Inside a lock housing, a disc padlock must be clamped against the front wall from behind, and must come out again when the lock is changed. We need 3,000 clamps a year.

The centre of four M6 tapped holes is the datum. They lie 19 mm to each side of it and 33 mm above and below, in a seat round the padlock's rim. The padlock is 60 mm across, with its axis 1 mm below the datum. A lug, 5 mm thick and 25 high, enters from behind, centred 26 mm below the datum, and needs 2 mm of room all round. The housing's walls are 38 mm to the left, 32 to the right, 46 above and 56 below. Another plate stands 17 mm behind the padlock's back. It ends 6 mm below the datum, with the housing open above it while the lock is changed, and has a 12 mm hole behind each lower tapped hole.

A 1,000 N pull at the lug pushes the padlock backward. The housing is damp.

A flat plate across the padlock's back spreads the pull over the case and needs no bends. It is 5 mm S355MC, laser cut and tumbled, 56 mm wide and 90 high with 9 mm corners. With the 6 mm screw heads it takes 11 of the 17 mm behind the padlock.

The lug lies close to the lower screws, so they carry 59/66 of the pull, about 450 N each. All four pass outside the padlock's rim, through 6.6 mm holes. Undoing them frees the padlock.

A window of 12 x 29 mm lets the lug through. It is closed all round, with 4.5 mm of steel below it, so the plate stays in one piece across the bottom, where the load is highest. The top stops 1 mm below the housing's roof. The plate is zinc plated on its own, as it is never welded.

The model, in CadQuery:

```python
"""Keeper. Lies on the padlock's back and clamps it to the housing's front wall. The datum is at x = 3, y = 60; y points up, and z forward from the rear face."""

import cadquery as cq

PLATE = 5
CORNER_R = 2
KEY_X = 3
LOCK_D = 60
LOCK_Z = 59
SHACKLE_R = 25
WINDOW_W, WINDOW_H = 12, 29  # the lug's way through
NEST_D = 62
KEEPER_W, KEEPER_H, KEEPER_R = 56, 90, 9
SCREW_X = 38
SCREW_Z = 66
SCREW_HOLE = 6.6
LUG_Z = LOCK_Z - SHACKLE_R
NEST_Z = LOCK_Z + (NEST_D - LOCK_D) / 2  # the padlock's rim lies on the bottom of the nest, the seat's round opening

window = (
    cq.Workplane("XY", origin=(KEY_X, LUG_Z, 0))
    .rect(WINDOW_W, WINDOW_H)
    .extrude(PLATE)
    .edges("|Z")
    .fillet(CORNER_R)
)

screw_holes = (
    cq.Workplane("XY", origin=(KEY_X, NEST_Z, 0))
    .rarray(SCREW_X, SCREW_Z, 2, 2)
    .circle(SCREW_HOLE / 2)
    .extrude(PLATE)
)

keeper = (
    cq.Workplane("XY", origin=(KEY_X, NEST_Z, 0))
    .rect(KEEPER_W, KEEPER_H)
    .extrude(PLATE)
    .edges("|Z")
    .fillet(KEEPER_R)
    .cut(window)
    .cut(screw_holes)
)

result = keeper
```
